The electric motor and pump of a mobile robot weigh 117 kg together and stand on a 15 mm steel deck, close under the covers. Nobody can hold a nut on the motor's feet while the screws are tightened from below. This part receives those screws; there is one on each side of the motor.

- Each foot is a strip 218 mm long, 42 mm wide and 15 mm thick, with two 12 mm holes 178 mm apart. They lie 14 mm in from its outer edge. The motor's body rises at the inner edge.
- M10 × 40 screws of class 10.9, set with thread locker, come up through deck and foot.
- Shocks of 5 g while driving over rubble, and constant vibration.
- Damp, dusty air.
- It must go in from the side with the motor in place.

Quantity: 300 a year.

One bar with two tapped holes replaces two nuts on each foot. Both screws are started by hand; from then on it can't turn while they are driven.

The screws have 40 − 15 − 15 = 10 mm left above the foot, so the bar is 10 mm thick and uses all of it. At 5 g each of the four screws carries about 117 × 9.81 × 5 / 4 = 1.4 kN on average, and those nearest the overhanging pump up to twice that. Tightening loads the thread far more: at 45 N m a screw pulls with about 45 / (0.2 × 0.01) = 22.5 kN. Some 8.5 mm of the thread carry fully, with 27 mm² in shear per millimetre, and S235 shears at about 0.6 × 360 = 216 N/mm², so the thread strips at about 50 kN. That is twice the pull, and S235 is enough. The screws must be tightened to 45 N m and not to the 70 N m that their class allows, which would pull with up to 43 kN and leave the thread almost no margin.

The bar is 28 mm wide: its hole line is then in the middle, its edge is flush with the foot's outer edge, and 14 mm stay free beside the motor's body. At 218 mm it is as long as the foot and spreads the clamping along it.

It is laser-cut with 3 mm corners, tapped M10 at ±89 mm and zinc-plated against damp.

CAD program (build123d, mm):

```python
"""Motor rail."""

import math
from build123d import *

def oblong(x0, y0, x1, y1, r=0):
    return [(x0, y0, r), (x1, y0, r), (x1, y1, r), (x0, y1, r)]


MOTOR_RAIL_T = 10


def outline(points):
    """A face from corners (x, y), rounded corners (x, y, r) and eyes, which go anticlockwise."""
    count, spots = len(points), [Vector(*p[:2]) for p in points]
    radii, runs, edges = [p[2] if len(p) == 4 else 0 for p in points], [], []
    for k in range(count):
        step = spots[(k + 1) % count] - spots[k]
        out = step.normalized().rotate(Axis.Z, -math.degrees(math.acos((radii[k] - radii[(k + 1) % count]) / step.length)))
        runs.append([spots[k] + out * radii[k], spots[(k + 1) % count] + out * radii[(k + 1) % count], out.rotate(Axis.Z, 90)])
    for k, p in enumerate(points):
        before, after = runs[k - 1], runs[k]
        if len(p) == 3 and p[2]:
            back = p[2] * math.tan(math.radians(before[2].get_angle(after[2])) / 2)
            before[1], after[0] = spots[k] - before[2] * back, spots[k] + after[2] * back
        if len(p) > 2 and p[2]:
            edges.append(Edge.make_tangent_arc(before[1], before[2], after[0]))
    face = Face(Wire(edges + [Edge.make_line(a, b) for a, b, _ in runs if (b - a).length > 1e-6]))
    return face if face.normal_at().Z > 0 else -face


def disc(d, centre=(0, 0)):
    return Face(Wire.make_circle(d / 2, Plane((*centre, 0))))


def pad(face, start, end, plane=Plane.XY, mode=Mode.ADD):
    """Extrudes a sketch that lies on plane, from start to end along the plane's normal."""
    extrude(face.moved(plane.offset(start).location), end - start, dir=plane.z_dir, mode=mode)


def pocket(face, start, end, plane=Plane.XY):
    pad(face, start, end, plane, Mode.SUBTRACT)


def holes(d, centres, start=-2000, end=2000, plane=Plane.XY):
    extrude([disc(d, c).moved(plane.offset(start).location) for c in centres], end - start, dir=plane.z_dir, mode=Mode.SUBTRACT)


def plate(points, t, *drilled, windows=()):
    """A flat piece: its outline, then (diameter, centres) for each size of hole."""
    with BuildPart() as piece:
        pad(outline(points), 0, t)
        for window in windows:
            pocket(outline(window), 0, t)
        for d, centres in drilled:
            holes(d, centres)
    return piece.part


def pair(point):
    return [point, (-point[0], point[1])]


result = plate(oblong(-109, -14, 109, 14, 3), MOTOR_RAIL_T, (10, pair((89, 0))))
```
